Each low-voltage winding in our oil-filled transformer needs a conductor from its end out to the connections at the side. One part should fit five winding ends per transformer, two at the top and three at the bottom. We need 600 a year.

Measure outward from the winding's axis and along it from its end face. The winding's copper lies at radius 95 to 119 mm, in two halves with a 4 mm oil duct between them, at 105 to 109. Round it, at radius 130 to 160 and ending at the same level, is the 10 kV winding, which needs at least 11 mm of oil to other metal.

A 40 mm board covers the end. It has a notch 50 mm wide, open outward from 102 mm. Earthed clamps begin at 40 mm and reach out to 132; keep 5.5 mm from them.

The next conductor laps the tail between 60 and 100 mm along. It lies on the plane 158 mm out at the top, 152 at the bottom. The current is 578 A.

The tail must cross over the 10 kV winding and under an earthed clamp, with 40 mm between them. It is copper flat bar, 40 x 6 mm, bent twice with an inside radius of one thickness.

It starts 107 mm from the axis, over the duct between the winding's two halves, and rises through the board's notch with 5 mm free on each side. Then it runs outward with its middle 31 mm above the winding's end. That leaves 28 mm to the 10 kV winding and 6 mm to the clamp. At 155 mm out it turns along the axis again and ends at 100 mm.

The last 40 mm are the lap. The bar's outer face lies at 158 mm and its inner face at 152, so the top connection is brazed to one and the bottom connection to the other. The same tail, turned over, serves both ends.

578 A in 240 mm² is 2.4 A/mm². Across the 40 x 40 mm lap it is 0.36.

The joint to the winding is too small as the winding stands, with its duct open under the foot. The tail's foot covers 104 to 110 mm, so it meets only about 1 mm of copper on each side: 80 mm², at 7.2 A/mm². The winding's designer is therefore asked for a copper filler in the duct under each foot, 4 mm thick and bent to the duct's curve, 40 wide and 12 deep, with any spacing stick there cut back by as much. The ends of the winding's strips are brazed to it and to each other, and the foot then stands on copper with all its 240 mm², at 2.4 A/mm². Tails are fitted only to windings that have this filler.

The model, in CadQuery:

```python
"""Coil tail."""

import cadquery as cq

TAIL_RISE = 31
LEAD_W, LEAD_T, TAIL_Y, TAIL_H = 40, 6, 107, 100
LV_ROW = -155

row = LV_ROW
height = TAIL_H
half = LEAD_T / 2

# The folded strip with sharp corners, half its width to each side
part = (
    cq.Workplane("YZ")
    .polyline([
        (-TAIL_Y + half, 0),
        (-TAIL_Y + half, TAIL_RISE + half),
        (row + half, TAIL_RISE + half),
        (row + half, height),
        (row - half, height),
        (row - half, TAIL_RISE - half),
        (-TAIL_Y - half, TAIL_RISE - half),
        (-TAIL_Y - half, 0),
    ])
    .close()
    .extrude(LEAD_W / 2, both=True)
)

# The inside radius is one thickness, the outside radius two
inside = (
    cq.selectors.NearestToPointSelector((0, -TAIL_Y - half, TAIL_RISE - half))
    + cq.selectors.NearestToPointSelector((0, row + half, TAIL_RISE + half))
)
outside = (
    cq.selectors.NearestToPointSelector((0, -TAIL_Y + half, TAIL_RISE + half))
    + cq.selectors.NearestToPointSelector((0, row - half, TAIL_RISE - half))
)
part = part.edges(inside).fillet(LEAD_T)
part = part.edges(outside).fillet(2 * LEAD_T)

result = part
```
